Autopilot, data radio, camera controller and power board of a small aircraft share one carrier, which must lift out with all of them fitted. Datum: its middle, x aft, y to the right.

It stands on four rubber mounts with M4 threads, on 170 × 134. It comes out through an opening of 196 × 160 straight above. Leads must pass down on both long sides.

Screw patterns for M3, each about its own centre:

- autopilot, 68 × 44 at (41, −30)
- data radio, 68 × 44 at (41, 30)
- camera controller, 62 × 38 at (−42, 30)
- power board's pillars, 72 × 48 at (−42, −30)

The units weigh about 0.5 kg together and see 3.5 g. The radio gives off heat. There's no room for nuts to be held from below. We build 30 aircraft a year.

With no reach from below, the carrier itself must hold the threads. A flat plate of 6061, 3 mm thick, laser-cut and tapped, gives each M3 six turns. It also spreads the radio's heat, which plywood would not.

At 188 × 152 mm it passes the opening with 4 mm on every side. Each long side has a notch 136 long and 15 deep for the leads. The notches stop short of the corners, where the 4.5 mm holes for the rubber mounts lie. Corners rounded to 8 mm keep edges away from the leads. Where the notches open into the long sides, at (±68, ±76), square corners could chafe a lead, so these four are rounded to 3 mm. All the plate's edges are deburred.

The load is small: with the plate itself, 0.7 × 9.81 × 3.5 = 24 N over four mounts. The plate weighs about 0.2 kg, and that mass helps the soft mounts to keep engine vibration from the autopilot's sensors.

The model, in build123d:

```python
"""Avionics tray."""

from types import SimpleNamespace as Sizes
from build123d import *

CUT = Mode.SUBTRACT
CLEAR = {2.2: 2.5, 2.5: 2.9, 2.9: 3.4, 3: 3.4, 4: 4.5, 5: 5.5, 6: 6.6}  # clearance holes
AVIONICS = Sizes(x=578, size=(188, 152), t=3, posts=(170, 134), post=80)
SHELF = Sizes(x=438, size=(56, 116), t=3, screws=(40, 104))
BOXES = {"Autopilot": ((76, 52, 22), (619, -30), 0), "Data radio": ((76, 52, 20), (619, 30), 0), "Gimbal controller": ((70, 46, 18), (536, 30), 0),
         "Video transmitter": ((80, 48, 24), (SHELF.x, 0), 90), "Pilot receiver": ((50, 32, 14), (SHELF.x, 26), 0),
         "Satellite receiver": ((44, 44, 14), (SHELF.x, -20), 0), "Ignition box": ((70, 44, 24), (1082, -47), 0)}
BOX_INSET = 4
BOARD = Sizes(size=(80, 56), t=1.6, holes=(72, 48), at=(536, -30), post=10)


def oblong(x, y, w, h):
    return [(x - w / 2, y - h / 2), (x + w / 2, y - h / 2), (x + w / 2, y + h / 2), (x - w / 2, y + h / 2)]


def box_holes(name):
    (long, wide, _), centre, turn = BOXES[name]
    return oblong(*centre, *(side - 2 * BOX_INSET for side in ((wide, long) if turn else (long, wide))))


def tray_threads():
    holes = [hole for name in ("Autopilot", "Data radio", "Gimbal controller") for hole in box_holes(name)] + oblong(*BOARD.at, *BOARD.holes)
    return [(x - AVIONICS.x, y) for x, y in holes]


with BuildPart() as tray:
    with BuildSketch() as outline:
        RectangleRounded(*AVIONICS.size, 8)
        with GridLocations(0, AVIONICS.size[1], 1, 2):
            RectangleRounded(136, 30, 8, mode=CUT)  # the leads pass down here
        fillet(outline.vertices().filter_by(lambda corner: abs(corner.X) < 70 and abs(corner.Y) > 75), 3)  # the notches' mouths, so that no lead chafes
        with GridLocations(*AVIONICS.posts, 2, 2):
            Circle(CLEAR[4] / 2, mode=CUT)
        with Locations(*tray_threads()):
            Circle(1.5, mode=CUT)  # M3
    extrude(amount=AVIONICS.t)

result = tray.part
```
